- Closes the battery opening in the floor of a toy car, and carries the 130 g pack that lies on it.
- Datum: car's centre line, x forward, heights up from the floor's underside.
- Opening: x -26.8 to 28.5, 43.8 mm to each side. The floor is 3.2 mm thick.
- A rebate 1.6 mm deep runs along its front and sides, to x 29.6 and 45.3 to each side. A tongue of it, 14.4 wide, runs on to x 39.6.
- An M2.5 brass insert sits above that tongue at x 35.2.
- Inside, behind the rear edge, 2.4 mm is free lengthways and 1.8 above the floor.
- A fall presses the pack down with 18 N.
- It opens only with a tool, and no small piece may come loose. A 5 x 0.4 mm retaining washer is available.
- 100,000 a year.

The pack pushes the door out of its rebate, so the rebate only locates it and the two ends must hold. Two hooks, 5 mm wide and 79 mm apart, reach 1.6 mm over the floor's rear edge with 0.15 mm of play. One M2.5 screw holds the front. The door tilts open at the front and then draws off its hooks.

It is a 1.6 mm ABS plate, moulded, flush with the floor. The screw pulls with about 8.5 N in a fall. Where the 14 mm lug leaves the plate, 5.8 mm from the screw, that bends it to 8 MPa, which ABS carries easily.

The screw hole is 2.8 mm. On the inner face a recess of 5.4 mm, 0.5 deep, takes the retaining washer, so the screw stays with the door. Three grooves 0.4 mm deep give a thumb some grip.

CAD program (CadQuery, mm):

```python
"""Battery door. Two tabs hook over the floor at the rear; one captive screw holds the front.

Here z counts from the ground: the underside of the car's floor lies at z = 81.
"""

import cadquery as cq

THREAD = 2.5
RETAINER_D = 5
RETAINER_T = 0.4
FLOOR_Z = 81
DOOR_T = 1.6
DOOR_TAB = 1.6
DOOR_SCREW = (35.2, 0)
HATCH, DOOR_LAP = (-26.8, 28.5, 43.8), (0.9, 1.3)  # rear edge, front edge, half width; the door laps over the front and the sides
HOOK_Y, HOOK_W, DOOR_LUG = 39.5, 5, 14
BAY_FLOOR = FLOOR_Z + DOOR_T
BAY_LEDGE = BAY_FLOOR + DOOR_T


def plate(x0, x1, width, height, radius):
    """A plate on the underside of the floor, centred on y = 0, its upright edges rounded."""
    return (
        cq.Workplane("XY", origin=((x0 + x1) / 2, 0, FLOOR_Z))
        .rect(x1 - x0, width)
        .extrude(height)
        .edges("|Z")
        .fillet(radius)
    )


rear, ledge, tip = HATCH[0] + 0.2, BAY_LEDGE + 0.15, HATCH[0] - DOOR_TAB

door = plate(rear, HATCH[1] + DOOR_LAP[0], 2 * (HATCH[2] + DOOR_LAP[1]), DOOR_T, 1.5)
door = door.union(plate(0, DOOR_SCREW[0] + 4.2, DOOR_LUG, DOOR_T, 5))

hook = [
    (rear + 1.6, BAY_FLOOR),
    (rear, BAY_FLOOR),
    (rear, ledge),
    (tip + 0.6, ledge),
    (tip, ledge + 0.4),
    (tip, ledge + 1.3),
    (rear + 1.5, ledge + 1.3),
]
for s in (1, -1):
    door = door.union(
        cq.Workplane("XZ", origin=(0, s * HOOK_Y, 0))
        .polyline(hook)
        .close()
        .extrude(HOOK_W / 2, both=True)
    )

# thumb grip
for x in (12, 16, 20):
    door = door.cut(plate(x, x + 1.5, 16, 0.4, 0.7))

# captive screw, with a recess for its retainer
door = (
    door.copyWorkplane(cq.Workplane("XY", origin=(0, 0, BAY_FLOOR)))
    .pushPoints([DOOR_SCREW])
    .cboreHole(THREAD + 0.3, RETAINER_D + 0.4, RETAINER_T + 0.1)
)

result = door
```
